Two miniature dovetail slides in a probe head each need a strip that keeps them free of play over a 3 mm stroke. One rail is brass, the other anodised aluminium; both are 3.5 mm high, with 60 degree flanks. The strip lies in the way, which is 3.8 mm deep and runs right through, 13.5 mm long in one slide and 14 mm in the other, with 2.2 mm of level room between the rail's flank and the way's parallel flank. Two screws, 7.5 mm apart, evenly about the middle of the way's length, and 1.9 mm deep in the way, point at it. From the rail's flank at that depth, their shoulders stop at 3.66 mm, and dogs 1.2 mm across and 2.9 mm long run on from there. Springs 1.9 mm across, 3.3 mm free and 5 N/mm lie round the dogs and should press with 5 N each. The dogs must locate the strip endwise without pressing on it. Yearly need: 600.

One strip has to suit both rails. Brass would scuff on the brass one, so I take phosphor bronze, which runs on both. It is sawn from bevelled strip, drilled and blackened.

The length of 13.5 mm fills the shorter way from end to end and carries the load on either side of the screws. The height of 3.6 mm leaves 0.1 mm free at the way's floor and at its mouth. The width of 2 mm leaves 0.2 mm for the springs to take up.

The stepped holes sit at half height, 3.75 mm either side of the middle. Their 2 mm seats lie 1.35 mm from the sliding face, which sets each spring to 2.31 mm and 5 N. The 1.25 mm holes beyond take the dogs and end at 0.75 mm, just short of touching them.

CAD program (build123d, mm):

```python
"""Fine gib."""

from collections import namedtuple
from math import radians, tan
from build123d import *

LEAD_IN = 0.3
PITCH = {1.6: 0.35, 2: 0.4, 2.5: 0.45}
PILOT_UNDER, PILOT_PAST = 0.3, 0.6  # for reamed pin holes, of which this strip has none
DOVETAIL_ANGLE = 60
FLANK = tan(radians(90 - DOVETAIL_ANGLE))
GIB_W = 2
GIB_CLEAR = 0.1
GIB_SEAT_D, GIB_SEAT, DOG_HOLE_D, DOG_FLOOR = 2, 1.35, 1.25, 0.75
FINE_GIB_SCREW_Z = -1.9
Gib = namedtuple("Gib", "length span")  # span: between its screws
FINE_GIB = Gib(13.5, 7.5)
FINE_FLOOR = -3.8
Holes = namedtuple("Holes", "kind d depth face points through")
WAYS = {"+X": (1, 0, 0), "-X": (-1, 0, 0), "+Y": (0, 1, 0), "-Y": (0, -1, 0), "+Z": (0, 0, 1), "-Z": (0, 0, -1)}


def holes(kind, d, depth, face, level, points, through=False):
    axis = "XYZ".index(face[1])
    mouths = [tuple(level if k == axis else p[k] for k in range(3)) for p in points]
    return Holes(kind, d, depth, face, mouths, through)


def gib_screws(gib, start=None):
    """Where a gib's two screws lie along it, from its middle or from an end that lies at start."""
    middle = 0 if start is None else start + gib.length / 2
    return [middle + side * gib.span / 2 for side in (-1, 1)]


def gib_holes(gib):
    back, points = GIB_W + GIB_SEAT_D / 2, [(x, 0, 0) for x in gib_screws(gib)]
    return [holes("seat", GIB_SEAT_D, back - GIB_SEAT, "+Y", back, points), holes("seat", DOG_HOLE_D, GIB_SEAT - DOG_FLOOR, "+Y", GIB_SEAT, points)]


DOWN = (Align.CENTER, Align.CENTER, Align.MAX)
CUT = Mode.SUBTRACT


def prism(plane, corners, length, mode=Mode.ADD):
    with BuildSketch(plane) as outline:
        Polygon(*corners, align=None)
    extrude(outline.sketch, length, dir=plane.z_dir, mode=mode)


def drill(table):
    for hole in table:
        r = hole.d / 2
        with Locations(*[Plane(p, z_dir=WAYS[hole.face]) for p in hole.points]):
            Cylinder(r, hole.depth, align=DOWN, mode=CUT)
            if hole.kind == "tap" and not hole.through:
                Cylinder(r - PITCH[hole.d] / 2, hole.depth + 1.5 * PITCH[hole.d], align=DOWN, mode=CUT)
            if hole.kind == "step":
                Cylinder(round(hole.d - PILOT_UNDER, 1) / 2, hole.depth + PILOT_PAST, align=DOWN, mode=CUT)
            if hole.kind in ("ream", "bore", "socket", "step"):
                Cone(r, r + LEAD_IN, LEAD_IN, align=DOWN, mode=CUT)


def gib_section(low, screw_z, lean):
    """Bevelled strip (y, z) for a way from its mouth at 0 down to low, drawn with z = 0 on the screws' axes."""
    z0, z1 = low + GIB_CLEAR - screw_z, -GIB_CLEAR - screw_z
    return [(y + z * lean, z) for y, z in ((0, z0), (GIB_W, z0), (GIB_W, z1), (0, z1))]


FINE_GIB_SECTION = gib_section(FINE_FLOOR, FINE_GIB_SCREW_Z, -FLANK)
gib = FINE_GIB
section = FINE_GIB_SECTION

with BuildPart() as piece:
    prism(Plane.YZ.offset(-gib.length / 2), section, gib.length)
    drill(gib_holes(gib))

result = piece.part
```
